Each of the robot's two wheels gets a cover that hides the rim and its bolts, so 20 a year. Measure from the outer face of the rim's lip, outward positive; the lip is 336 mm across.

The rim's hub face lies at −51.5 mm and has three M4 threads on a 76 mm circle. Inside them sit four M8 cap screws on a 48 mm circle, heads 13 mm across, which must stay accessible with the cover on. The tyre's wall bulges to +4 mm, and nothing may stand out beyond it, since the robot brushes past door frames. A coloured hub cap, 104 mm across and domed 9 mm high, closes the middle. Its three spring legs need a round opening of 90 mm, 8 mm deep, with 92 mm behind it to snap into. The cover turns at up to 50 rpm and carries no load.

The fixing points lie 51.5 mm deeper than the rim's lip, so the cover is a shallow dish with a deep well in its middle. Sintered PA12 makes both in one piece, with walls of about 2.5 mm, thinning to 1.8 just outside the hub cap, and 20 a year don't pay for a mould. It is sanded and painted.

The well ends in a 3 mm flange on the hub face, with three holes for M4 screws. The flange's opening is 64 mm across and the wheel bolts' heads reach out to 61, so a key gets at them once the hub cap is off. The outer edge rests on the rim's lip, which steadies the disc.

From the edge the face dishes inward to −12.5 mm. The hub cap sits there, and its dome ends at −3.5. The cover's own highest point is about +3.5, just inside the tyre's wall. A 1 mm lip, 8 mm deep, runs round the well's mouth, and the cap's legs snap behind it. Three scoop-shaped openings break up the disc.

CAD program (CadQuery, mm):

```python
"""Wheel cover."""

import cadquery as cq

CLEAR = {2: 2.4, 2.5: 2.9, 3: 3.4, 4: 4.5, 5: 5.5, 6: 6.6, 8: 9}
HUB_X = 236
HUB_T = 10
RIM_LIP = 336
COVER_X, COVER_DISH, COVER_PCD, HUB_CAP_D = 300, 15, 76, 104
SCOOPS = (60, 180, 300)
WALL = 2.5


def symmetric(half):
    """A whole outline from its right half."""
    return [*half, *((-p[0], *p[1:]) for p in reversed(half) if p[0])]


def trim_line(plane, points):
    """A smooth closed curve inside these points, held into the corners that have a radius."""
    poles = []
    for before, point, after in zip(points[-1:] + points, points, points[1:] + points[:1]):
        p = cq.Vector(*point[:2])
        if len(point) > 2:
            to_before, to_after = (cq.Vector(*q[:2]) - p for q in (before, after))
            poles += [
                p + to_before.normalized() * min(1.5 * point[2], to_before.Length / 2.2),
                p,
                p + to_after.normalized() * min(1.5 * point[2], to_after.Length / 2.2),
            ]
        else:
            poles.append(p)

    # knot points of the uniform cubic B-spline with these poles
    knots = [(a + b * 4 + c) * (1 / 6) for a, b, c in zip(poles[-1:] + poles, poles, poles[1:] + poles[:1])]
    tangent = (poles[1] - poles[-1]) * 0.5
    return plane.spline(
        knots + knots[:1],
        tangents=[tangent, tangent],
        parameters=[float(k) for k in range(len(knots) + 1)],
        scale=False,
        makeWire=True,
    )


def make_wheel_cover():
    """z is the axle, outward positive. The rim's lip lies at z = -2.5, so the brief's heights are 2.5 more than those here."""
    r, well, seat = RIM_LIP / 2, HUB_CAP_D / 2 - 6, HUB_X + HUB_T - COVER_X
    profile = [
        (32, seat), (well + WALL, seat), (well + WALL, -COVER_DISH - WALL), (r - 14, -5), (r - 5, -WALL), (r, -WALL),
        (r, 0), (r - 6, 1), (r - 14, -2), (well + 8, -COVER_DISH), (well - 1, -COVER_DISH),
        (well - 1, -COVER_DISH - 8), (well, -COVER_DISH - 8), (well, seat + 3), (32, seat + 3),
    ]
    cover = (
        cq.Workplane("XZ")
        .polyline(profile)
        .close()
        .revolve(360, (0, 0, 0), (0, 1, 0))
        .edges(">Z")
        .fillet(4)
    )

    scoop = trim_line(
        cq.Workplane("XY", origin=(0, 0, -25)),
        symmetric([(0, 52), (40, 60), (98, 112, 8), (62, 148), (0, 163)]),
    ).extrude(30)
    for angle in SCOOPS:
        cover = cover.cut(scoop.rotate((0, 0, 0), (0, 0, 1), angle - 90))

    screws = (
        cq.Workplane("XY", origin=(0, 0, seat))
        .polarArray(COVER_PCD / 2, 0, 360, 3)
        .circle(CLEAR[4] / 2)
        .extrude(3)
    )
    return cover.cut(screws)


result = make_wheel_cover()
```
